Carries one robot finger's hinge and its screw drive. Datum: hinge axis; z toward the fingertip, y toward the back of the hand.
- Finger hub 8 mm wide on a 3 mm pin, in two flanged bushes, 4.6 mm outside and 2.3 long; swings 90°.
- Fixed 2 mm pin at y 4.06, z 3.41, through a rod end 8 mm wide.
- Screw axis y 2.6. From z −38.4 upward: motor pilot 10 × 2.8 mm (an M1.6 set screw at z −37 holds it, on a flat 4.4 mm behind the screw axis), ring nut M10 × 0.5, and above the nut's way an 8 mm thrust bearing on disc springs, which bear at z −6.92, with a 3.2 mm bush beyond.
- Drive nut, 8.1 wide and 7.75 long, slides 10.3 mm without turning, its top at z −11.7 when the finger is straight. A plate closes its way at y −1.1, on four M1.6 at x ±5.8, z −18.3 and −27.3.
- Mounting face y 9.5; two M2 at z −20.5 and −26.5.
- Room: 13.1 mm wide behind y 5, 16.1 in front.
- Standing load: 98 N on the finger, 24 mm from the hinge; 530 N along the screw.
- 2,000 a year; dry, dusty.

Motor, ring nut, bearings and bush must share one axis, or the screw binds. So all their seats form one stepped bore that narrows from the foot: 10 mm, the M10 × 0.5 thread, 8.1 mm, then 3.2 mm through the roof. One set-up cuts them all.

The body is 13 mm wide, as the room allows, which leaves 1.5 mm of wall beside the motor's pilot. I use 7075-T6 for these thin walls. In front it widens to 15.4 mm, to give the closing plate a seat on both sides.

A window 8.2 mm wide guides the nut with 0.05 mm a side. It is 18.5 mm long, so the nut has 0.3 mm over at the straight end, about 3° of the finger, which serves for homing.

Two ears of 2.4 mm hold the bushes. Under the standing load the screw's pull and the load on the finger oppose each other, so each bush sees about (530 − 98) / 2 = 216 N on 3 × 2.3 mm, or 31 MPa. The wall behind the window is 2.8 mm thick where it takes the M2 screws; above them it thins to 1.0 mm at the window's top.

The part in FreeCAD (millimetres):

```python
"""Knuckle housing."""

import math
import FreeCAD as App
import Part
from FreeCAD import Vector

DOWEL_D = 2
BUSH_D = 4.6
BUSH_L = 2.3
FLANGE_T = 0.4
FLANGE_SEAT = 5.6
LEAD_IN = 0.2
TAP_PITCH = {1.6: 0.35, 2: 0.4, 3: 0.5, 8: 1, 10: 0.5}
NOSE_D = 10
NOSE_L = 2.8
NOSE_FLAT = 4.4
SET_SCREW = 1.6
THRUST_BEARING = (3, 8, 3.5)  # bore, outside, width: F3-8M, 590 N standing; at the screw's upper end, which takes the grip
DISC = (4.2, 8, 0.4)
DISC_FREE = 0.6
DISC_PRELOAD = 0.02
DISC_STACK = DISC_FREE + DISC[2] - DISC_PRELOAD
SPIGOT_BUSH_D = 3.2
ADJUSTER_Z = 3
ADJUSTER_WEB = 1.7
BEARING_SEAT = 8.1
ADJUSTER_TAP = 6.2
ADJUSTER_DRILL = 7.1
SHOULDER = ADJUSTER_Z + ADJUSTER_WEB + THRUST_BEARING[2]
SCREW_L = 18.8
SCREW_BORE = SHOULDER + SCREW_L + THRUST_BEARING[2] + DISC_STACK
ANCHOR_R, ANCHOR_START = 5.3, 40  # the rod's pin in the housing, behind the axis
SCREW_Y, HOUSING_FOOT, HOUSING_BACK, HOUSING_ROOF, HOUSING_SHOULDER = 2.6, -38.4, 9.5, -5.3, -6.8
HOUSING_W, HOUSING_WIDE, HOUSING_FRONT, EAR_GAP, EAR_FLOOR, EAR_BACK = 13, 15.4, -2.1, 8.2, 5.3, -0.6
WINDOW_Z, WINDOW_BACK, WINDOW_R = (-29.9, -11.4), 6.7, 1.6  # the nut's guide
HOUSING_SCREWS, FOOT_FRONT, FOOT_RELIEF = (-20.5, -26.5), -3.6, (5, 4)  # relief: radius and length of the foot's round corners
KEEPER_Y = -1.1
KEEPER_SCREW_D, KEEPER_TAP, KEEPER_SCREWS = 1.6, 3.4, [(x, z) for z in (-27.3, -18.3) for x in (-5.8, 5.8)]

YZ = App.Rotation(Vector(1, 1, 1), 120)  # turns x, y, z to y, z, x
XZ = App.Rotation(Vector(1, 0, 0), 90)


def polar(r, angle, about=(0, 0)):
    return about[0] + r * math.cos(math.radians(angle)), about[1] + r * math.sin(math.radians(angle))


def heading(a, b):
    return math.degrees(math.atan2(b[1] - a[1], b[0] - a[0]))


def belt(*circles):
    """The face inside a belt laid anticlockwise round circles (u, v, r); it passes outside one of negative radius, and 0 is a corner."""
    runs = []
    for (*a, ra), (*b, rb) in zip(circles, circles[1:] + circles[:1]):
        out = heading(a, b) - math.degrees(math.acos((ra - rb) / math.dist(a, b)))
        runs.append((Vector(*polar(ra, out, a), 0), Vector(*polar(rb, out, b), 0), out))
    edges = []
    for (*centre, r), before, run in zip(circles, runs[-1:] + runs, runs):
        if r:
            turn = (run[2] - before[2]) % 360 - 360 * (r < 0)
            middle = Vector(*polar(r, before[2] + turn / 2, centre), 0)
            edges.append(Part.Arc(before[1], middle, run[0]).toShape())
        edges.append(Part.LineSegment(run[0], run[1]).toShape())
    return Part.Face(Part.Wire(edges))


def box(u0, u1, v0, v1, r=0):
    return belt((u0 + r, v0 + r, r), (u1 - r, v0 + r, r), (u1 - r, v1 - r, r), (u0 + r, v1 - r, r))


def across(face, wide):
    """A face drawn as (y, z), so wide about the middle."""
    place = App.Placement(Vector(-wide / 2, 0, 0), YZ)
    return face.transformed(place.toMatrix()).extrude(Vector(wide, 0, 0))


def deep(face, y0, y1):
    """A face drawn as (x, z), from y0 to y1."""
    place = App.Placement(Vector(0, y0, 0), XZ)
    return face.transformed(place.toMatrix()).extrude(Vector(0, y1 - y0, 0))


def peg(d, start, end):
    """A cylinder between two points."""
    way = Vector(*end) - Vector(*start)
    return Part.makeCylinder(d / 2, way.Length, Vector(*start), way)


def reamed(d, at, wide):
    """A cross hole through a part so wide, with a lead-in on its +X side."""
    hole = turned((0, -wide / 2), (d / 2, -wide / 2), (d / 2, wide / 2 - LEAD_IN), (d / 2 + LEAD_IN, wide / 2), (0, wide / 2))
    return hole.transformed(App.Placement(Vector(0, *at), YZ).toMatrix())


def bush_seats(wide, bushes):
    """The cross hole for two flanged bushes, whose outer faces stand so far apart, in a part so wide."""
    floor = bushes / 2 - FLANGE_T
    half = [(BUSH_D / 2, floor), (FLANGE_SEAT / 2, floor), (FLANGE_SEAT / 2, wide / 2), (0, wide / 2)]
    hole = turned(*((r, -z) for r, z in half[::-1]), *half)
    return hole.transformed(App.Placement(Vector(0, 0, 0), YZ).toMatrix())


def turned(*corners):
    """A body of revolution about Z through corners (radius, z)."""
    points = [Vector(r, 0, z) for r, z in corners]
    return Part.Face(Part.makePolygon(points + points[:1])).revolve(Vector(0, 0, 0), Vector(0, 0, 1), 360)


ANCHOR = polar(ANCHOR_R, ANCHOR_START)


def drive_bores(depth):
    """The stepped bore of the drive, from the foot: the motor's pilot, the ring nut's thread, and the way for screw and thrust bearing, on whose flat floor the disc springs bear."""
    nose, core, way = NOSE_D / 2, (NOSE_D - TAP_PITCH[NOSE_D]) / 2, BEARING_SEAT / 2
    return turned((0, 0), (nose + LEAD_IN, 0), (nose, LEAD_IN), (nose, ADJUSTER_TAP), (core, ADJUSTER_TAP), (core, ADJUSTER_DRILL), (way, ADJUSTER_DRILL), (way, depth), (0, depth))


def set_screw_hole(wall):
    return peg(SET_SCREW, (0, NOSE_FLAT, NOSE_L / 2), (0, wall, NOSE_L / 2))


FINGER_DRIVE = Vector(0, SCREW_Y, HOUSING_FOOT)

side = belt((FOOT_FRONT, HOUSING_FOOT, 0), (HOUSING_BACK, HOUSING_FOOT, 0), (HOUSING_BACK - 2, -17.5, 2), (10.8, -13, -3.1), (*ANCHOR, 3.36), (1, 2.5, 4.2), (0, 0, 4.6),
            (HOUSING_FRONT - 2.1, HOUSING_ROOF, -2.1), (HOUSING_FRONT - 3.1, -25, -3.1), (FOOT_FRONT + 2, -29, 2))
housing = across(side, HOUSING_W)
wider = across(side, HOUSING_WIDE).common(across(box(-6, 4.5, WINDOW_Z[0], HOUSING_SHOULDER), 20))
housing = housing.fuse(wider).removeSplitter()  # the wider front, which seats the keeper, the plate that closes the nut's way
housing = housing.cut(across(box(-6, KEEPER_Y, *WINDOW_Z), 20))  # the keeper's seat

# rounds the foot's corners: on the little finger a flat cable passes there
foot = box(-HOUSING_W / 2, HOUSING_W / 2, FOOT_FRONT, HOUSING_BACK, FOOT_RELIEF[0]).extrude(Vector(0, 0, FOOT_RELIEF[1]))
relief = Part.makeCylinder(2 * HOUSING_W, FOOT_RELIEF[1]).cut(foot)
housing = housing.cut(relief.translated(Vector(0, 0, HOUSING_FOOT)))

gap = EAR_GAP / 2
housing = housing.cut([deep(box(-gap, gap, HOUSING_ROOF, 12, WINDOW_R), -8, EAR_FLOOR), deep(box(-gap, gap, EAR_BACK, 12, WINDOW_R), 0, 12)])  # between the ears
housing = housing.cut(deep(box(-gap, gap, *WINDOW_Z, WINDOW_R), -8, WINDOW_BACK))  # the nut's guide
housing = housing.cut([
    drive_bores(SCREW_BORE).translated(FINGER_DRIVE),
    set_screw_hole(HOUSING_BACK - SCREW_Y).translated(FINGER_DRIVE),
    peg(SPIGOT_BUSH_D, (0, SCREW_Y, -10), (0, SCREW_Y, HOUSING_ROOF)),
])
housing = housing.cut([bush_seats(HOUSING_W, EAR_GAP + 2 * BUSH_L), reamed(DOWEL_D, ANCHOR, HOUSING_W)])
housing = housing.cut([peg(2, (0, WINDOW_BACK, z), (0, HOUSING_BACK, z)) for z in HOUSING_SCREWS])
housing = housing.cut([peg(KEEPER_SCREW_D, (x, KEEPER_Y, z), (x, KEEPER_Y + KEEPER_TAP, z)) for x, z in KEEPER_SCREWS])

result = housing.removeSplitter()
Part.show(result)
```
